An air actuator stands on this part, above the gate that it turns. Datum: the gate's upright axis, x forward, y outward.
- Below: the top edge of an upright plate, from y = 37 to 47, with M5 threads at x = −85 and 33, y = 42.
- Above: the actuator, 1.5 kg and 8 N·m. Its foot spans x −55 to 25 and y −13 to 65, with M6 threads in its underside at x = −43 and 13, y = 57.
- A 12 mm pin passes up the axis into the actuator's turning 24 mm hub.
- A sheet cover hangs on the outer side at y = 70, by M5 screws at x = −100 and −20.
- A fixed wall stands at y = −14; the part slides along it.
- Left and right machine sides mirror each other; one part should do for both.
- 60 a year.

To serve both sides the part must work either way up, so it is a flat plate with plain through holes and with edge threads at mid-thickness. I cut it by laser from 10 mm 6061, 163 by 82 mm.

The inner edge is at y = −12, which backs nearly all of the actuator's foot and still passes the wall with 2 mm to spare.

The turning hub wants about 15 mm of free radius. That already breaks through the edge 12 mm away, so the opening is a 30 mm slot, open on that side.

The actuator's screws come from below. At y = 57 their 10 mm heads clear the upright plate by 5 mm. The cover's M5 threads go 12 mm into the outer edge. The 8 N·m puts 68 N on each of the two screws into the upright plate.

CAD program (OpenSCAD, mm):

```openscad
// Gate deck. The gate's upright axis lies at x = 225, y = 217 here, and z = 0 is the plate's mid-thickness.

$fn = 96;
eps = 0.01;

PITCH_5 = 0.8;
CLEAR_5 = 5.5;
CLEAR_6 = 6.6;
PLATE = 10;
SIDE_D = 203;
ADJUST_D = 285;
BUSHING_RISE = 21;
SLED_D = ADJUST_D - BUSHING_RISE - PLATE;
GATE_X = 225;
GATE_D = 217;
DECK_SCREW_X = [140, 258];
ACTUATOR_SCREW_X = [182, 238];
ACTUATOR_SCREW_D = 274;
HOOD_SCREW_X = [125, 205];
DECK_OUTER_D = 287;

// Holes through a plate of thickness t that lies about z = 0.
module through(d, t, points) {
    for (p = points)
        translate(p)
            cylinder(d = d, h = t + 2 * eps, center = true);
}

// Blind thread along +z, with the tap drill's run-out and point.
module tap(d, pitch, depth) {
    core = d - pitch;
    end = depth + 3 * pitch;
    rotate_extrude()
        polygon([
            [0, -eps],
            [d / 2, -eps],
            [d / 2, depth],
            [core / 2, depth],
            [core / 2, end],
            [0, end + 0.3 * core]
        ]);
}

// A plate of thickness t about z = 0, its corners rounded by r.
module slab(x, y, t, r) {
    linear_extrude(height = t, center = true)
        offset(r = r)
            offset(delta = -r)
                translate([x[0], y[0]])
                    square([x[1] - x[0], y[1] - y[0]]);
}

function about(middle, size) = [middle - size / 2, middle + size / 2];

module gate_deck() {
    difference() {
        slab([105, 268], [SIDE_D + 2, DECK_OUTER_D], PLATE, 3);
        slab(about(GATE_X, 30), [SIDE_D - 10, GATE_D + 15], PLATE + 2 * eps, 6);
        through(CLEAR_5, PLATE, [for (x = DECK_SCREW_X) [x, SLED_D + PLATE / 2, 0]]);
        through(CLEAR_6, PLATE, [for (x = ACTUATOR_SCREW_X) [x, ACTUATOR_SCREW_D, 0]]);
        for (x = HOOD_SCREW_X)
            translate([x, DECK_OUTER_D, 0])
                rotate([90, 0, 0])
                    tap(5, PITCH_5, 12);
    }
}

gate_deck();
```
